- Carries a servo motor's torque down to the large gear of a robot's waist.
- All levels are distances below the motor's mounting face.
- Motor shaft: 35 mm diameter, shoulder at 10, end at 70, key 10 × 8 × 50, M12 thread in the end.
- Ball bearing 80 × 100 × 10 from 74 to 84. Shaft seal 80 × 100 × 10 from 86 to 96, with grease below it.
- Large gear: 132 teeth, module 2.5, 20°, axis 200 mm away, teeth from 179 to 203.
- The motor is lowered in with this part already on it, through the fitted seal. The hole below the seal is 90 mm.
- 80 N m peak, reversing, up to 3,000 rpm.
- 60 are needed each year.

The mesh lies 121 mm below the end of the motor's shaft, so this is a long sleeve with teeth at its foot. The centre distance gives 28 teeth. Their tips measure 75 mm and pass the fitted 80 mm seal.

The teeth are 33 mm long and overrun the gear at both ends. The peak force is 80 / (0.035 × cos 20°) = 2.4 kN. An 80 mm journal for bearing and seal, with an 85 mm collar above it, supports the sleeve near the shaft. Below it a 60 mm neck with a 46 mm bore overhangs. At the neck's upper end, 73 mm from the mesh, bending comes to about 13 MPa.

The 46 mm bore runs up to the end of the 35 mm seat, so that a washer and an M12 screw can draw the sleeve onto the shaft. It leaves 9 mm under the tooth roots. The keyway is cut through the seat.

16MnCr5 is turned, hobbed and case-hardened for the reversing contact. Hardening distorts the sleeve, so the 80 mm journal and the 35 mm seat are ground afterwards.

CAD program (FreeCAD, mm):

```python
"""Pinion."""

import math
import FreeCAD as App
import Part
from FreeCAD import Vector

LEAD = 1  # lead-in chamfer
JOURNAL_TIGHT = 0.02
MOTOR_SHAFT = 35
MOTOR_KEY = (10, 8)
SHOULDER_STEP = 10  # from a motor's flange to its shaft's shoulder
PINION_BEARING = (80, 100, 10)
GEAR_MODULE = 2.5
PINION_TEETH = 28
BACKLASH = 0.15
PINION_HUB, PINION_NECK, PINION_RELIEF, PINION_Z = (PINION_BEARING[0] + JOURNAL_TIGHT, -102), 60, (46, -74), (-207, -174)
PINION_COLLAR = (85, -74)


def polar(r, angle):
    return Vector(r * math.cos(math.radians(angle)), r * math.sin(math.radians(angle)), 0)


def turned(profile):
    """A profile of (radius, z) revolved about the Z axis."""
    points = [Vector(r, 0, z) for r, z in profile]
    section = Part.Face(Part.makePolygon(points + points[:1]))
    return section.revolve(Vector(0, 0, 0), Vector(0, 0, 1), 360)


def tip_radius(teeth):
    return GEAR_MODULE * (teeth / 2 + 1)


def toothed(teeth):
    """Outline of a 20 degree gear, with a tooth on +X; an arc through three points stands for each involute flank."""
    pressure, pitch = math.radians(20), GEAR_MODULE * teeth / 2
    base, root, tip = pitch * math.cos(pressure), pitch - 1.25 * GEAR_MODULE, tip_radius(teeth)

    def half(r):
        roll = math.acos(min(base / r, 1))
        return math.degrees((math.pi * GEAR_MODULE / 2 - BACKLASH) / (2 * pitch) + math.tan(pressure) - pressure - math.tan(roll) + roll)

    edges, flank = [], [root, (root + tip) / 2, tip]
    for k in range(teeth):
        middle, following = 360 * k / teeth, 360 * (k + 1) / teeth
        rise, fall = [polar(r, middle - half(r)) for r in flank], [polar(r, middle + half(r)) for r in flank[::-1]]
        edges += [
            Part.Arc(*rise).toShape(),
            Part.LineSegment(rise[-1], fall[0]).toShape(),
            Part.Arc(*fall).toShape(),
            Part.LineSegment(fall[-1], polar(root, following - half(root))).toShape(),
        ]
    return Part.Face(Part.Wire(edges))


PINION = [(0, -SHOULDER_STEP), (PINION_COLLAR[0] / 2 - LEAD, -SHOULDER_STEP), (PINION_COLLAR[0] / 2, -SHOULDER_STEP - LEAD), (PINION_COLLAR[0] / 2, PINION_COLLAR[1]),
          (PINION_HUB[0] / 2, PINION_COLLAR[1]), (PINION_HUB[0] / 2, PINION_HUB[1] + 3),
          (PINION_HUB[0] / 2 - 1.5, PINION_HUB[1]), (PINION_NECK / 2, PINION_HUB[1] - 16), (PINION_NECK / 2, PINION_Z[1] + 15), (tip_radius(PINION_TEETH) - 6, PINION_Z[1]), (0, PINION_Z[1])]

PINION_BORE = [(0, PINION_Z[0] - 5), (PINION_RELIEF[0] / 2 + LEAD, PINION_Z[0] - 5),
               (PINION_RELIEF[0] / 2 + LEAD, PINION_Z[0]), (PINION_RELIEF[0] / 2, PINION_Z[0] + LEAD), (PINION_RELIEF[0] / 2, PINION_RELIEF[1]),
               (MOTOR_SHAFT / 2, PINION_RELIEF[1]), (MOTOR_SHAFT / 2, -SHOULDER_STEP - LEAD),
               (MOTOR_SHAFT / 2 + LEAD, -SHOULDER_STEP), (MOTOR_SHAFT / 2 + LEAD, 0), (0, 0)]


def keyway_top():
    """DIN 6885 hub keyway, from the axis."""
    return MOTOR_SHAFT / 2 + 0.4 * MOTOR_KEY[1] + 0.2


def keyway(start, end):
    return Part.makeBox(keyway_top(), MOTOR_KEY[0], end - start, Vector(0, -MOTOR_KEY[0] / 2, start))


gear = toothed(PINION_TEETH).extrude(Vector(0, 0, PINION_Z[1] - PINION_Z[0]))
gear.translate(Vector(0, 0, PINION_Z[0]))

pinion = turned(PINION).fuse(gear).removeSplitter()
pinion = pinion.cut(turned(PINION_BORE))
pinion = pinion.cut(keyway(PINION_RELIEF[1], 0))

result = pinion.removeSplitter()
Part.show(result)
```
